- Closes the back of a foam-bodied toy quadcopter over its circuit board, holds the foam down and lets a finger work the power switch.
- Datum: floor under the middle of the craft, nose to -y, millimetres.
- Four posts at (±10.7, ±14), about 3.3 across at the top, have pilot holes for 1.4 x 6 screws with 2.7 heads. Front posts end at z = 34, rear ones at z = 35.
- The foam's bed lies at z = 37.4 and should be squeezed by 0.3.
- The body's stepped ridge must run on over the cover: 14.6 wide at z = 39.5, and 19.8 wide at z = 38.1.
- The switch plunger is at (0, -2.4), top at z = 32.9, with 0.15 travel. It must be free at rest.
- Parts on the board reach z = 35.7.
- The cover must not go on back to front.
- Yearly need: 200,000.

The switch wants a moving button, and the cover can supply it without another piece. I mould both in PP, which stands repeated bending.

A C-shaped slot 0.7 wide frees a round tongue of 4.8 radius on a 6 wide neck. The skin is 1 thick but 0.75 where the tongue bends. A pin under it ends 0.3 above the plunger, so it moves 0.45 in all. With 6.15 from root to pin, bending the leaf takes about 3 x 1300 x 0.21 x 0.45 / 6.15³ = 1.6 N, plus the switch's own force. A raised power sign marks the place.

Four bosses sit over the post tops with recesses 3.5 across and 1 deep. The front bosses are 1 longer than the rear ones; turned round, they meet the higher posts and the cover won't seat. Screw heads sink below the surface. The flange lies at z = 37.1, which gives the 0.3 squeeze.

The model, in build123d:

```python
"""Top cover."""

import math
from build123d import *

WAIST = 28  # height of the widest line, where the foam mould parts
SPINE = [(7.3, 39.5), (7.9, 38.8), (9.3, 38.8), (9.9, 38.1)]  # stepped ridge: half width, height
COVER_W = 24.4
COVER_L = 34
COVER_WALL = 1
EAR_R = 3.3
EAR_BLEND = 1
POST_X, POST_Y = 10.7, 14
COVER_TOP, FLANGE_TOP = SPINE[0][1], SPINE[-1][1]
COVER_SEAT = FLANGE_TOP - COVER_WALL
COVER_BOSS_D, HEAD_SEAT, HEAD_BORE_D, SPIGOT_D, SPIGOT_H = 5.4, 36, 3.1, 3.5, 1
KEY_STEP = 1  # the front bosses are this much longer, and their posts shorter: turned round, the cover doesn't seat
BUTTON_R, BUTTON_SLOT, BUTTON_NECK = 4.8, 0.7, 6
SYMBOL_R, SYMBOL_W, SYMBOL_GAP, SYMBOL_BAR, SYMBOL_RISE = 3.7, 0.9, 3.2, 4, 0.25
BUTTON_PIN_D, BUTTON_GAP = 2.2, 0.3  # over the switch at rest
BUTTON_LEAF_T, BUTTON_LEAF_W, BUTTON_LEAF_Y = 0.75, 12.6, (-0.8, 13)  # the cover is thinner where the tongue bends
DRAFT = 0.6
CLEAR_D = 1.6
BOARD_T = 0.8
BOARD_Z = 30.5
BOARD_TOP = BOARD_Z + BOARD_T
SWITCH_Y = -2.4
SWITCH_SIZE = (2.5, 3, 1.2)
PLUNGER_OUT = 0.4
BASE = (Align.CENTER, Align.CENTER, Align.MIN)
HANG = (Align.CENTER, Align.CENTER, Align.MAX)
POSTS = [(sx * POST_X, sy * POST_Y) for sx in (1, -1) for sy in (-1, 1)]
POST_TOPS = [(x, y, HEAD_SEAT - COVER_WALL - (KEY_STEP if y < 0 else 0)) for x, y in POSTS]


def level(z):
    return Plane.XY.offset(z)


def spine_section(drop=0.0, base=WAIST + 2):
    """The stepped ridge that runs along the back, over foam and cover alike."""
    steps = [(x - drop / 2, z - drop) for x, z in SPINE]
    half = steps + [(steps[-1][0] + 0.1, base)]
    with BuildSketch() as sketch:
        Polygon(*half[::-1], *[(-x, z) for x, z in half], align=None)
    return sketch.sketch


def cover_outline(play=0.0):
    with BuildSketch() as sketch:
        Rectangle(COVER_W + 2 * play, 2 * POST_Y)
        Rectangle(2 * POST_X, COVER_L + 2 * play)
        with Locations(*POSTS):
            Circle(EAR_R + play)
        fillet([v for v in sketch.vertices() if abs(v.Y) < POST_Y], EAR_BLEND)
    return sketch.sketch


def cover_hollow():
    with BuildPart() as part:
        with BuildSketch(Plane.XZ):
            add(spine_section(COVER_WALL, COVER_SEAT - 0.5))
        extrude(amount=POST_Y - COVER_BOSS_D / 2 - 0.3, both=True)
        with Locations((0, 0, COVER_TOP - COVER_WALL)):
            Box(2 * SPINE[0][0] - COVER_WALL, COVER_L - 2 * COVER_WALL, 2, align=HANG)
        with Locations((0, sum(BUTTON_LEAF_Y) / 2, COVER_TOP - BUTTON_LEAF_T)):
            Box(BUTTON_LEAF_W, BUTTON_LEAF_Y[1] - BUTTON_LEAF_Y[0], COVER_WALL, align=HANG)
    return part.part


def cover_head_bores():
    with BuildPart() as part:
        with Locations(*[(x, y, HEAD_SEAT) for x, y in POSTS]):
            Cylinder(HEAD_BORE_D / 2, 4, align=BASE)
    return part.part


with BuildPart() as part:
    with BuildSketch(level(COVER_SEAT)):
        add(cover_outline())
    extrude(amount=COVER_WALL)
    with BuildSketch(Plane.XZ):
        add(spine_section(base=COVER_SEAT))
    extrude(amount=COVER_L / 2, both=True)
    add(cover_hollow(), mode=Mode.SUBTRACT)
    # screw bosses, which sit over the tops of the frame's posts
    for x, y, top in POST_TOPS:
        with BuildSketch(level(COVER_SEAT)):
            with Locations((x, y)):
                Circle(COVER_BOSS_D / 2)
        extrude(amount=top - SPIGOT_H - COVER_SEAT, taper=DRAFT)
    add(cover_head_bores(), mode=Mode.SUBTRACT)
    with Locations(*POST_TOPS):
        Cylinder(SPIGOT_D / 2, SPIGOT_H, align=HANG, mode=Mode.SUBTRACT)
        Cylinder(CLEAR_D / 2, COVER_WALL + KEY_STEP + 1, align=BASE, mode=Mode.SUBTRACT)
    # the button: a tongue with a raised power sign, and a pin down to the switch
    with BuildSketch(level(COVER_TOP)):
        radius = BUTTON_R + BUTTON_SLOT / 2
        neck = math.degrees(math.asin((BUTTON_NECK + BUTTON_SLOT) / 2 / radius))
        with BuildLine(mode=Mode.PRIVATE) as slot:
            CenterArc((0, 0), radius, 90 + neck, 360 - 2 * neck)
        SlotArc(slot.edge(), BUTTON_SLOT)
    extrude(amount=-COVER_WALL, mode=Mode.SUBTRACT)
    with BuildSketch(level(COVER_TOP)):
        Circle(SYMBOL_R)
        Circle(SYMBOL_R - SYMBOL_W, mode=Mode.SUBTRACT)
        with Locations((0, SYMBOL_R)):
            Rectangle(SYMBOL_GAP, SYMBOL_R, mode=Mode.SUBTRACT)
        with Locations((0, SYMBOL_BAR / 2)):
            SlotOverall(SYMBOL_BAR, SYMBOL_W, rotation=90)
    extrude(amount=SYMBOL_RISE)
    with BuildSketch(level(COVER_TOP - COVER_WALL)):
        with Locations((0, SWITCH_Y)):
            Circle(BUTTON_PIN_D / 2)
    extrude(amount=BOARD_TOP + SWITCH_SIZE[2] + PLUNGER_OUT + BUTTON_GAP - COVER_TOP + COVER_WALL, taper=2 * DRAFT)

result = part.part
```
